An emergency stop button with a red head has to stand out clearly on the dark deck of a testing machine, on a base that raises it and takes hand blows of 40 N and more. The button's axis is the datum: its 28 mm collar rests on top, its M22 neck reaches 13 mm down and takes a 6 mm thick ring nut 29 mm across, tightened from below, and its wiring block is added underneath afterwards; the 2 mm deck has a 48 mm opening on the same axis and 3.4 mm holes at (-22, -22) and (12, 25) for 2.9 × 9.5 mm tapping screws from below. It is used indoors, where it gets splashed and wiped, and 300 are wanted each year.

A raised, coloured base of this size is a simple casting, and 300 a year don't pay for a steel injection tool. I had it vacuum cast in yellow polyurethane, against which the red head shows.

It is 64 mm square and 10 mm high, with the top edge rounded to 6 mm. The square covers the deck's 48 mm opening by at least 8 mm all round, so a blow on the button goes into the sheet.

The underside is hollowed to the same 48 mm, leaving a 3 mm top with a 22.3 mm hole. Top and nut together take 9 of the neck's 13 mm, and 9.5 mm stays free round the nut for a key.

The screws reach 7.5 mm past the deck. Their 2.3 mm pilot holes are 8.2 mm deep, so they end 1.8 mm below the top and nothing shows or leaks there.

The pad's foot is set on a closed 2 mm bead of neutral silicone, laid 3 mm in from the pad's edge, so that the bead runs outside the opening and both screws. Dry on the deck, the foot would let a splash creep under it and through the 48 mm opening onto the button's contacts. The screws are tightened while the silicone is wet, and what squeezes out round the pad is wiped off.

The part in CadQuery (millimetres):

```python
"""Stop pad."""

import cadquery as cq

STOP_HOLE = 22.3
PAD_W, PAD_H, PAD_T, PAD_ROOM, PAD_CORNER, PAD_ROUND = 64, 10, 3, 48, 10, 6
PAD_SCREWS, PAD_PILOT = [(-22, -22), (12, 25)], 8.2
PILOT = {2.9: 2.3, 3.5: 2.8}


# The foot is set on a closed 2 mm bead of neutral silicone, 3 mm in from its edge
pad = (
    cq.Workplane("XY")
    .box(PAD_W, PAD_W, PAD_H, centered=(True, True, False))
    .edges("|Z")
    .fillet(PAD_CORNER)
    .faces(">Z")
    .edges()
    .fillet(PAD_ROUND)
)
room = cq.Workplane("XY").circle(PAD_ROOM / 2).extrude(PAD_H - PAD_T)
stop_hole = cq.Workplane("XY").circle(STOP_HOLE / 2).extrude(PAD_H)
pilots = cq.Workplane("XY").pushPoints(PAD_SCREWS).circle(PILOT[2.9] / 2).extrude(PAD_PILOT)

result = pad.cut(room).cut(stop_hole).cut(pilots)
```
